- Closes the top of a floor robot's sensor turret, and holds down a light ring and a light board.
- Datum: centre of the turret's half-round rear; x forward; z = 0 on the board's top face.
- The ring's top face is at z 4.5. Its opening there has a rear radius of 47.3, a flat front at x 48.8 and front corners of 14.3. Its outer edge has a radius of 49.4, a front at x 50.9 and corners of 16.4.
- Screws of 2.2 mm, thread-forming, rise through the board at (11, 41), (11, -41) and (-35, 0), and reach z 5.
- Lamps round the board's edge shine outward into the ring: keep z 0 to 2.5 open there.
- It is the robot's highest part and passes under furniture, so height is precious and edges must not catch.
- Indoors, dry; visible; no paint. 5,000 a year.

The cap must clamp two parts without visible screws and add little height. I mould it in PC-ABS, which takes knocks and comes out of the mould in its final colour.

Its edge sits on the ring's top face, 0.3 inside the ring's outer edge. A lip 1.5 deep drops into the opening with 0.2 of play and centres the cap. The lip ends 3 above the board, so the lamps' light passes under it.

Three bosses, 5 across at their feet, reach down to the board. Their pilot holes are 5.7 deep for 5 of screw and leave about 1.7 of roof, so nothing shows on top. The roof is 2.3 thick and its top lies only 7.5 above the board. The upright edge is 0.8 high; above it the surface slopes in by 8, so a bed frame slides over it. All of it draws straight up and down, without slides.

The part in CadQuery (millimetres):

```python
"""Turret cap, in the whole robot's coordinates: the brief's datum lies at (-91, 0, 165.5)."""

import math
import cadquery as cq

DRAFT = 1
DEEP_DRAFT = 0.6
SMALL_BOSS_D = 5
SMALL_PILOT_D = 1.7
LIDAR_X = -80
CAP_X, CAP_R, CAP_FRONT, CAP_CORNER_R = -91, 55, -34.5, 22
RING_LOW, RING_TOP, HEIGHT = 162.5, 170, 173
TURRET_T = 2
CAP_SCREWS = [(LIDAR_X, 41), (LIDAR_X, -41), (-126, 0)]
LIGHT_BOARD_T = 1


def tan(degrees):
    return math.tan(math.radians(degrees))


def post(at, d, root, tip, draft=DRAFT):
    """A round boss or core pin, d across at its tip."""
    h = abs(tip - root)
    direction = cq.Vector(0, 0, math.copysign(1, tip - root))
    return cq.Solid.makeCone(d / 2 + h * tan(draft), d / 2, h, cq.Vector(*at, root), direction)


def pilot(at, mouth, end, d):
    """The cored hole for a thread-forming screw."""
    return post(at, d - abs(end - mouth) * tan(DEEP_DRAFT), mouth, end, DEEP_DRAFT)


def cap_plan(z, inset):
    r = CAP_R - inset
    front = CAP_FRONT - inset
    corner_x, corner_y = CAP_FRONT - CAP_CORNER_R, CAP_R - CAP_CORNER_R
    return (
        cq.Workplane("XY", origin=(0, 0, z))
        .moveTo(CAP_X, r)
        .threePointArc((CAP_X - r, 0), (CAP_X, -r))
        .lineTo(corner_x, -r)
        .tangentArcPoint((front, -corner_y), relative=False)
        .lineTo(front, corner_y)
        .tangentArcPoint((corner_x, r), relative=False)
        .close()
        .val()
    )


def hull(plan, rows):
    """A plan lofted through rows of (height, inset)."""
    return cq.Workplane(obj=cq.Solid.makeLoft([plan(z, inset) for z, inset in rows], True))


foot = RING_LOW + TURRET_T + LIGHT_BOARD_T
cap = (
    hull(cap_plan, [(RING_TOP, 5.9), (RING_TOP + 0.8, 5.95), (RING_TOP + 1.7, 7.6), (HEIGHT - 0.5, 10.2), (HEIGHT, 14)])
    .union(hull(cap_plan, [(RING_TOP - 1.5, 8), (RING_TOP, 7.9)]))
    .cut(hull(cap_plan, [(RING_TOP - 2, 9.4), (RING_TOP + 0.7, 10)]))
)
for at in CAP_SCREWS:
    cap = cap.union(cq.Workplane(obj=post(at, SMALL_BOSS_D, RING_TOP + 1, foot)))
for at in CAP_SCREWS:
    cap = cap.cut(cq.Workplane(obj=pilot(at, foot, RING_TOP + 1.2, SMALL_PILOT_D)))

result = cap
```
